A model helicopter's rotor is steadied by two small paddles on a bar that spins with it at up to 2,300 rpm. The bar has to be straight, and cheap enough to replace after a crash.

Taken from the bar's middle, the same on both sides:
- It turns in plastic bores of 1.65 mm, from 5.2 to 16.85 mm.
- Collars with a 1.65 mm bore sit from 17.1 to 25 mm. Each locks the bar with a small screw.
- Each paddle begins at 79 mm and has an M1.6 x 0.35 thread 9.6 mm deep. Its angle must be adjustable and then stay put.
- Each paddle pulls outward with about 20 N, and pushes across the bar with up to 0.6 N, 108 mm out.
- The bar is fitted from one side, through every bore.
- 30,000 a year, plus spares.

Everything must slide over the bar from one end, so it is plain 1.6 mm wire, with nothing larger anywhere. I use half-hard stainless spring steel: springy enough to survive knocks, yet soft enough for a die to cut. Cutting matters, because a rolled thread would raise its crests above the wire's own diameter and jam in the 1.65 mm bores.

The bar is 176 mm long, so 9 mm of thread sit in each paddle. The thread is 12 mm long in all. The remaining 3 mm take a plain nut, tightened against the paddle to hold its angle.

Bending is similar at two places. At the collar's end, 0.6 N x 83 mm gives about 124 MPa in the full wire. Beside the nut, 0.6 N x 32 mm gives about 122 MPa in the thread's core. The pull of 20 N adds 19 MPa in the thread. All of that is light for this steel.

CAD program (build123d, mm):

```python
"""Flybar."""

from build123d import *

FLYBAR_D = 1.6
FLYBAR_HALF = 88


def outline(points, plane=Plane.XY, corner=0):
    """A closed polygon on a plane, with rounded corners if asked."""
    turn = sum(a[0] * b[1] - a[1] * b[0] for a, b in zip(points, [*points[1:], points[0]]))
    with BuildSketch() as sketch:
        Polygon(*(points if turn > 0 else points[::-1]), align=None)
        if corner:
            fillet(sketch.vertices(), corner)
    return plane * sketch.sketch


def turned(points, mode=Mode.ADD, plane=Plane.XY):
    """Revolves points (radius, height) about the plane's normal."""
    revolve(outline(points, Plane(plane.origin, plane.x_dir, -plane.y_dir)), Axis(plane.origin, plane.z_dir), mode=mode)


def shaft(d, start, end, edge=0.3):
    r = d / 2
    return [(0, start), (r - edge, start), (r, start + edge), (r, end - edge), (r - edge, end), (0, end)]


with BuildPart() as part:
    turned(shaft(FLYBAR_D, -FLYBAR_HALF, FLYBAR_HALF), plane=Plane.YZ)

result = part.part
```
